A bench rotator turns eight capped 50 mL tubes at 10 to 70 rpm. This part carries their clips and comes off for washing.

- Hub behind it: flat face 44 mm across, four M4 threads on a 32 mm circle.
- Shaft: a 10 mm nose stands through the hub. A 2 mm cross pin, 16 mm long, lies in line with two of the threads, its axis 1.3 mm in front of the hub's face. The pin stays on the shaft when the part comes off.
- Clips: eight, every 45°, each 25 mm long radially, with two M3 screws 110 and 123 mm from the axis.
- Tube caps begin 147 mm from the axis; fingers must reach behind them.
- The stand's floor passes 154 mm below the axis.
- Loads: 25 N on a cap, 160 mm out, along the shaft; 0.6 N m of drive torque.
- Sample leaks, 70% ethanol, alkaline detergent.
- Yearly need: 3,000.

Leaks and alkaline washing decide the material. Aluminium would save about 0.6 kg, but the detergent attacks it, so the disc is 304 stainless, laser-cut, deburred and passivated. It is flat, with no folds to trap a spill.

Thickness follows from the push on a cap. If only a strip as wide as the hub carried it, the stress at the hub's edge would be 25 x 138 / (44 x 2² / 6) = 118 MPa. In 1.5 mm it would be 209 MPa, about where 304 yields.

At 280 mm across, the disc reaches 11 mm beyond the clips and ends 7 mm short of the caps, which leaves them free for fingers.

The 10.3 mm bore slips over the shaft's nose. Two notches, 2.4 mm wide, take the cross pin, so the disc pulls straight off once its four screws are out. The clip holes belong to rings of 32 at 110 and 123 mm; two more rings of 28 lie at 70 and 83 mm. All are 3.4 mm, wider than the sheet is thick, which suits the laser.

The model, in FreeCAD:

```python
"""Disc."""

import math

import FreeCAD as App
import Part
from FreeCAD import Vector

DISC_D = 280
DISC_T = 2
RINGS = [(123, 32), (110, 32), (83, 28), (70, 28)]  # radius and count of the clearance holes for M3
HUB_PCD = 32
NOSE_D = 10
PIN_L = 16
NOTCH_L, NOTCH_W, DISC_BORE = PIN_L + 2, 2.4, NOSE_D + 0.3


def polar_holes(radius, count, diameter):
    holes = []
    for i in range(count):
        angle = 2 * math.pi * i / count
        center = Vector(radius * math.cos(angle), radius * math.sin(angle), 0)
        holes.append(Part.makeCylinder(diameter / 2, DISC_T, center))
    return holes


disc = Part.makeCylinder(DISC_D / 2, DISC_T)
disc = disc.cut(Part.makeCylinder(DISC_BORE / 2, DISC_T))

# notch with round ends
r = NOTCH_W / 2
x = NOTCH_L / 2 - r
notch = Part.Wire([
    Part.LineSegment(Vector(-x, -r, 0), Vector(x, -r, 0)).toShape(),
    Part.Arc(Vector(x, -r, 0), Vector(x + r, 0, 0), Vector(x, r, 0)).toShape(),
    Part.LineSegment(Vector(x, r, 0), Vector(-x, r, 0)).toShape(),
    Part.Arc(Vector(-x, r, 0), Vector(-x - r, 0, 0), Vector(-x, -r, 0)).toShape(),
])
disc = disc.cut(Part.Face(notch).extrude(Vector(0, 0, DISC_T)))

holes = polar_holes(HUB_PCD / 2, 4, 4.5)
for radius, count in RINGS:
    holes += polar_holes(radius, count, 3.4)
disc = disc.cut(holes)

result = disc
Part.show(result)
```
